This part closes the front and right side of a bench-top refrigerated bath; we build 2,000 a year. Measure x right and y rearward from the cabinet's centre, z up from the bench.

- Base: underside at z 12, front face at y -195.6, M4 threads at (88, ±110). Its feet, 20 mm across, stand at (88, ±178).
- Deck: its skirt hangs to z 401, inner face at x 102.8, with M4 screws at y ±121, z 409.5.
- Left panel: inner face at x -101.3; it laps over the front's end.
- Front handle: M5 screws at x ±60.5, z 354.5, pulling up with 148 N.

Fan air enters at the front, within x ±76 and below z 240. Some leaves on the right, past a compressor at y -40 to 130. Spills may run down the front. A 6.5 mm thick filter slides out beneath it, along the bench.

Front and right side are one sheet of 1.21 mm steel, turret-punched, folded and powder-coated. Punching suits it because two opening shapes repeat 90 times.

The 48 front louvres, 43 × 9 mm, lean inward by 25° from their lower edges, so liquid landing on a blade runs back out. Each leaves a gap of about 2.6 mm: 48 × 43 × 2.6 is 54 cm² above the blades. The pressure lost there must be measured with the fan. Beside and just above the compressor are 42 slots of 63 × 4.8 mm.

A 27 mm ledge folds under the base on the right and takes its screws from below. It stops 2 mm short of the feet. The front has no ledge and ends 10.8 mm above the bench, so the filter passes. At the left a 16 mm flange lies inside the side panel.

The top reaches 16.6 mm up inside the deck's skirt. Holes of 5.4 mm there take M4 clinch nuts, since 1.21 mm holds under two threads.

CAD program (CadQuery, mm):

```python
"""Wrapper."""

import math
import cadquery as cq

T = 1.21
SKIRT_PLAY = 0.3
CLINCH = {3: (4.2, 6.3, 1.5), 4: (5.4, 7.9, 2), 6: (8.7, 11, 4)}  # self-clinching nuts: hole, body, height
FOOT_D, FOOT_H = 20, 12
DECK_W = 208
DECK_L = 400
DECK_Z = 420
CAB_X, CAB_Y, CAB_TOP = DECK_W / 2 - T - SKIRT_PLAY, DECK_L / 2 - T - 2, DECK_Z - 2 * T
WALL_Z = FOOT_H - T
LEDGE_W = 27
LAP = 16
FEET = [(x, y) for x in (-88, 88) for y in (-178, 178)]
LEDGE_SCREWS = [(x, y) for x in (-88, 88) for y in (-110, 110)]
DECK_SCREW_Z, DECK_SCREW_YS = 409.5, (-121, 121)
LOUVRE_L, LOUVRE_W, LOUVRE_RISE = 43, 9, 25
LOUVRES = [(48.5 * i, 223 - 12.8 * k) for i in (-1, 0, 1) for k in range(16)]  # middle of each root
SLOT_L, SLOT_W, SLOT_PITCH, SLOT_Y = 63, 4.8, 76.5, 45
SLOTS = [(s * SLOT_PITCH / 2, 230.5 - 27 * group - 7.8 * k) for s in (-1, 1) for group in range(7) for k in range(3)]
HANDLE_L = 132
HANDLE_LEG = 11
HANDLE_Z = 354.5
HANDLE_XS = (-(HANDLE_L - HANDLE_LEG) / 2, (HANDLE_L - HANDLE_LEG) / 2)
RELIEF = 1.5
UP = (True, True, False)


def cabinet_side():
    """The right wall, with the ledge that reaches under the base."""
    a, end = CAB_X - T / 2, FEET[-1][1] - FOOT_D / 2 - 2  # the ledge passes between the feet
    side = cq.Workplane(origin=(a, T, WALL_Z)).box(T, 2 * (CAB_Y - T), CAB_TOP - WALL_Z, centered=UP)
    side = side.cut(cq.Workplane(origin=(a, 0, WALL_Z)).box(2 * T, 2 * (end + RELIEF), 2 * T, centered=UP))
    ledge = (
        cq.Workplane("XZ", origin=(CAB_X, end, WALL_Z))
        .moveTo(-LEDGE_W, 0)
        .lineTo(-2 * T, 0)
        .tangentArcPoint((0, 2 * T), relative=False)
        .lineTo(0, 5)
        .lineTo(-T, 5)
        .lineTo(-T, 2 * T)
        .tangentArcPoint((-2 * T, T), relative=False)
        .lineTo(-LEDGE_W, T)
        .close()
        .extrude(2 * end)
    )
    slots = cq.Workplane("YZ", origin=(0, SLOT_Y, 0)).pushPoints(SLOTS).slot2D(SLOT_L, SLOT_W).extrude(DECK_W)
    deck_holes = (
        cq.Workplane("YZ", origin=(a, 0, 0))
        .pushPoints([(y, DECK_SCREW_Z) for y in DECK_SCREW_YS])
        .circle(CLINCH[4][0] / 2)
        .extrude(T, both=True)
    )
    ledge_holes = (
        cq.Workplane(origin=(0, 0, WALL_Z)).pushPoints(LEDGE_SCREWS).circle(4.5 / 2).extrude(2 * T, both=True)
    )
    return side.union(ledge).cut(slots).cut(deck_holes).cut(ledge_holes)


def make_louvre():
    """A blade that is cut on three sides and leans inward."""
    c, s = math.cos(math.radians(LOUVRE_RISE)), math.sin(math.radians(LOUVRE_RISE))
    return (
        cq.Workplane("YZ")
        .polyline([
            (-T / 2, 0),
            (T / 2, 0),
            (LOUVRE_W * s + T / 2 * c, LOUVRE_W * c - T / 2 * s),
            (LOUVRE_W * s - T / 2 * c, LOUVRE_W * c + T / 2 * s),
            (-T / 2, 0.25),
        ])
        .close()
        .extrude(LOUVRE_L / 2, both=True)
    )


a, b = CAB_X - T / 2, CAB_Y - T / 2

# the front wall, its flange at the left and the bend into the right wall
wrapper = (
    cq.Workplane(origin=(T / 2, -CAB_Y, WALL_Z))
    .box(2 * a, LAP, CAB_TOP - WALL_Z, centered=(True, False, False))
    .edges("|Z and <Y")
    .fillet(2 * T)
)
inside = (
    cq.Workplane(origin=(T / 2, T - CAB_Y, WALL_Z))
    .box(2 * (a - T), LAP, CAB_TOP - WALL_Z, centered=(True, False, False))
    .edges("|Z and <Y")
    .fillet(T)
)
wrapper = wrapper.cut(inside)

# the brake's punch clears the ledge
wrapper = wrapper.cut(cq.Workplane(origin=(CAB_X, -CAB_Y, WALL_Z)).box(4 * T, 4 * T, 2 * T, centered=UP))
wrapper = wrapper.union(cabinet_side())

roots = cq.Workplane().pushPoints([(x, -b, z) for x, z in LOUVRES])
blade = make_louvre().val()
wrapper = wrapper.cut(roots.box(LOUVRE_L, 2 * T, LOUVRE_W, centered=UP))
wrapper = wrapper.union(roots.eachpoint(lambda loc: blade.moved(loc)))

handle_holes = (
    cq.Workplane("XZ", origin=(0, -b, 0))
    .pushPoints([(x, HANDLE_Z) for x in HANDLE_XS])
    .circle(5.5 / 2)
    .extrude(T, both=True)
)
result = wrapper.cut(handle_holes)
```
